- Walls of a cabinet for a valve bank and an oil cooler on a tracked rig. A separate cover closes its top and outer side. 40 a year.
- Datum: x forward from the rear face, y outward from the rig's middle, z up from the steel deck it is welded to. The deck spans y = 320 to 550.
- Room: x = 0 to 495, y = 250 to 548, z up to 308. The engine is inboard.
- Hoses drop inboard of the deck, through a gap at least 50 wide.
- Cover, M6: outer side at x = 22 and 473, z = 45 and 265; inner side at x = 110 and 400, z = 288.
- Valve, 10 kg, inside the rear wall, centred on y = 405, z = 105: four M8 at ±70, ±43; its spools need ±72 by ±17.
- Inner side: a bar on two M8 at x = 52.5, z = 235 and 265, bringing 2 kN down and 650 N back in jolts, from a sloped pad at x = 20, z = 468; a 44 mm cable grommet for 3 mm sheet at x = 100, z = 160.

Three walls are needed, with something for the cover to screw to on the open side. One laser-cut blank of 3 mm S235 does it in four bends: rear, inner and front wall, with a 34 mm return at each open end. Nothing has to be welded at the corners.

The inner wall stands at y = 260, outside the deck's edge. That leaves 57 mm for the hoses to drop past the deck. The walls are 306 high, so the cover's top clears them by 2.

Folded returns leave no room for a spanner behind the cover, so the six M6 points are 8.7 mm holes for pressed-in nuts. The valve's window is 152 × 40, a few millimetres clear of the spools, with four 9 mm holes round it. The bar's load comes from 32.5 behind its middle and 218 above, which twists it with 2,000 × 32.5 + 650 × 218 = 207,000 Nmm. Its two M8 screws are only 30 apart, so the twist puts 6.9 kN on each; with their share of the direct load the worse one carries 7.3 kN.

On the 3 mm wall alone that would press with 7,300 / (8 × 3) = 304 MPa, over the 235 MPa at which S235 yields, and jolts would stretch the holes. So a 3 mm S235 doubler, 50 wide and 80 high, is welded inside round the bar's two holes, with the same holes in it; on 6 mm of steel the pressure is 7,300 / (8 × 6) = 152 MPa. Two 9 mm pins line the holes up while it is welded, so that both sheets bear. It starts 210 above the deck, so the hoses keep their 57 mm there, and the bar's M8 × 16 screws still reach 10 mm into its threads.

The model, in CadQuery:

```python
"""Left cabinet, in the rig's coordinates: the brief's x = 0 is x = -800 here, and its z = 0 is z = 640."""

import cadquery as cq

CLEAR = {3: 3.4, 4: 4.5, 5: 5.5, 6: 6.6, 8: 9, 10: 11, 12: 13.5, 16: 17.5, 20: 22}
CLINCH = {4: (5.4, 7.9, 2), 5: (6.4, 8.7, 2), 6: (8.7, 11, 4)}  # self-clinching nuts: hole, body, height
REAR_X = -800
HALF_WIDTH = 550
BOX_TOP = 640
SHEET_T = 2
CABINET_T = 3
CABINET_FRONT, BODY_TOP, CABINET_INNER = -305, 950, 260
COVER_SCREW_X = (-778, -327)
COVER_SCREW_Z = (685, 905)
COVER_LIP = 32
LIP_SCREW_X = (-690, -400)
HARNESS_AT = (-700, 800)
DESK_Y = 405
SPOOL_PITCH = 38
REAR_VALVE_Z = 745
REAR_VALVE_SCREW = (70, 43)
REST_X = -780
REST_SOCKET = 45
REST_BAR_Z = 865
REST_BAR = (20, 50)
REST_SCREW = 15
REST_DOUBLER = (25, 40)  # half sizes
REST_BAR_X, REST_BAR_MID = REST_X + (REST_SOCKET + REST_BAR[0]) / 2, REST_BAR_Z + REST_BAR[1] / 2

inner, outer, back, bend = CABINET_INNER, HALF_WIDTH - SHEET_T, 34, 3
length, depth, height = CABINET_FRONT - REAR_X, outer - inner, BODY_TOP - 2 * SHEET_T - BOX_TOP
middle = ((REAR_X + CABINET_FRONT) / 2, (inner + outer) / 2, BOX_TOP)

# Three walls, with a return at each end for the cover's screws.
cavity = (
    cq.Workplane("XY", origin=middle)
    .rect(length - 2 * CABINET_T, depth - 2 * CABINET_T)
    .extrude(height)
    .edges("|Z")
    .fillet(bend)
)
opening = (
    cq.Workplane("XY", origin=(middle[0], outer, BOX_TOP))
    .rect(length - 2 * back, 20)
    .extrude(height)
)
walls = (
    cq.Workplane("XY", origin=middle)
    .rect(length, depth)
    .extrude(height)
    .edges("|Z")
    .fillet(bend + CABINET_T)
    .cut(cavity)
    .cut(opening)
)

# welded inside the wall, where the rest bar's screws bear
a, b = REST_DOUBLER
doubler = cq.Workplane("XY", origin=(REST_BAR_X, inner + CABINET_T, REST_BAR_MID)).box(2 * a, 2 * CABINET_T, 2 * b)
walls = walls.union(doubler)

cover_holes = (
    cq.Workplane("XZ", origin=(0, outer, 0))
    .pushPoints([(x, z) for x in COVER_SCREW_X for z in COVER_SCREW_Z])
    .circle(CLINCH[6][0] / 2)
    .extrude(10, both=True)
)
inner_wall = cq.Workplane("XZ", origin=(0, inner, 0))
lip_holes = (
    inner_wall.pushPoints([(x, BODY_TOP - COVER_LIP + 10) for x in LIP_SCREW_X])
    .circle(CLINCH[6][0] / 2)
    .extrude(10, both=True)
)
rest_holes = (
    cq.Workplane("XZ", origin=(0, inner, 0))
    .pushPoints([(REST_BAR_X, REST_BAR_MID - REST_SCREW), (REST_BAR_X, REST_BAR_MID + REST_SCREW)])
    .circle(CLEAR[8] / 2)
    .extrude(10, both=True)
)
harness_hole = (
    cq.Workplane("XZ", origin=(0, inner, 0))
    .pushPoints([HARNESS_AT])
    .circle(44 / 2)
    .extrude(10, both=True)
)
walls = walls.cut(cover_holes).cut(lip_holes).cut(rest_holes).cut(harness_hole)

valve_at = (REAR_X, DESK_Y, REAR_VALVE_Z)
valve_cutout = (
    cq.Workplane("YZ", origin=valve_at)
    .rect(4 * SPOOL_PITCH, 40)
    .extrude(10, both=True)
    .edges("|X")
    .fillet(4)
)
valve_holes = (
    cq.Workplane("YZ", origin=valve_at)
    .rarray(2 * REAR_VALVE_SCREW[0], 2 * REAR_VALVE_SCREW[1], 2, 2)
    .circle(CLEAR[8] / 2)
    .extrude(10, both=True)
)

result = walls.cut(valve_cutout).cut(valve_holes)
```
